An X-ray C-arm slides on stud rollers between an inner and an outer track. The tracks leave a 47 mm roller 0.8 mm of play, and the fitter must be able to set each roller against one of them.

- The roller's stud is 20 mm across and 39 mm long, and its shoulder rests on the inside of an aluminium plate 20 mm thick.
- The plate has a 25 mm bore for this part.
- Outside, a 2 mm keeper plate, 38 mm wide, and then a nut M20 × 1.5, 10 mm high, go on the stud. The keeper holds flats on two neighbouring studs, so that they don't turn during setting.
- Setting range: at least 0.4 mm either way, by spanner from outside.
- Neighbouring studs are 68 mm apart.
- Once the nut is tight nothing may shift, at up to 3.5 kN per roller.
- The number needed is 4,800 a year.

An eccentric bush gives the setting without slots. Its 20 mm bore is 1 mm off centre, so half a turn moves the roller from 1 mm one way to 1 mm the other.

It is turned from 32 mm hexagon bar, and the bar's own flats, left 4 mm high, take the spanner. The keeper overhangs them, so it must be a thin spanner, at most 3.5 mm thick. At 4,800 a year free-cutting steel pays. The stack of plate, head, keeper and nut is 36 mm, within the stud's 39.

The body measures 24.96 mm, so it turns in the bore with little play. It is 19.5 mm long in a 20 mm plate. Being 0.5 mm short, it lets the nut clamp the plate between the stud's shoulder and the hexagon.

The thinnest wall is 1.5 mm, but it is only squeezed: 3,500 N over 20 × 19.5 mm is 9 MPa.

The part in OpenSCAD (millimetres):

```openscad
// Roller bush. Turning its hexagon moves a roller to its track. It is short of the plate, so that the stud's nut clamps both. z = 0 is the plate's outer face, and the body points inward, to +z.

$fn = 96;

ROLLER_STUD = 20;
C_STUD_LENGTH = 39;
BUSH_D = 25;
BUSH_PLAY = 0.04;
BUSH_LENGTH = 19.5;
BUSH_THROW = 1;
BUSH_HEAD = [32, 4];
BUSH_CHAMFER = 0.5;
eps = 0.01;

module hexagon(across, height) {
    cylinder(d = across / cos(30), h = height, $fn = 6);
}

// A round body with a chamfer at its top; its foot sinks into the head.
module body(d, length, chamfer) {
    r = d / 2;
    rotate_extrude()
        polygon([
            [0, -eps],
            [r, -eps],
            [r, length - chamfer],
            [r - chamfer, length],
            [0, length]
        ]);
}

flats = BUSH_HEAD[0];
height = BUSH_HEAD[1];

difference() {
    union() {
        body(BUSH_D - BUSH_PLAY, BUSH_LENGTH, BUSH_CHAMFER);
        translate([0, 0, -height])
            hexagon(flats, height);
    }
    translate([BUSH_THROW, 0, 0])
        cylinder(d = ROLLER_STUD, h = 2 * C_STUD_LENGTH, center = true);
}
```
